In a robot's wrist, a bevel gear sits on a keyed sleeve and rests against a shim behind it. Something must clamp it there from the front, so that its backlash stays as set. The datum is the gear's front face.

- The sleeve ends in an M33 × 0.75 thread, which stands 3 mm out of that face.
- The face is solid from 35 to about 42 mm in diameter.
- 4 mm are free in front of the face, before another gear. The mating gear's teeth start 24 mm from the axis.
- The only access is from the front, through a bore of 66 mm at its narrowest, and the clamp must come off again to change the shim. The other gears come out first, but a 12 mm shaft still stands 13 mm out of the sleeve.
- The gear turns at up to 4,600 rpm, in both directions, with 22 Nm at peak. Its thrust, about 0.2 kN, points away from the clamp.
- Runs in oil. Sixty a year.

There are 4 mm of length and a ready thread, so a thin ring nut fits best. The teeth push the gear toward its shim; the nut only supplies the clamping.

I make it 3 mm thick, which uses the thread's whole length ahead of the gear: four turns at 0.75 mm pitch. It stays 1 mm clear of the gear in front. The outside is 44 mm, enough to cover the gear's solid face, and 2 mm short of the mating teeth all round.

A hexagon or side slots would need room for a spanner. Four 2.5 mm holes on a 38.5 mm circle take a pin socket, hollow for the shaft, which reaches in through the 66 mm bore once the other gears are out. They leave 1.5 mm of metal to the thread and to the rim.

With so little section I choose quenched and tempered 42CrMo4, turned and threaded from bar and then drilled. Thread locker holds it against the reversals.

The model, in CadQuery:

```python
"""Mitre nut. Its free face lies on z = 0, and the gear's front face, the datum, on z = 3."""

import cadquery as cq

MITRE_NUT = (33, 0.75, 44, 3)

bore, _, outside, height = MITRE_NUT
nut = (
    cq.Workplane("XY")
    .circle(outside / 2)
    .circle(bore / 2)
    .extrude(height)
)
nut = (
    nut.faces(">Z")
    .workplane(origin=(0, 0, height))
    .polarArray((bore + outside) / 4, 45, 360, 4)
    .hole(2.5)  # for a pin socket
)

result = nut
```
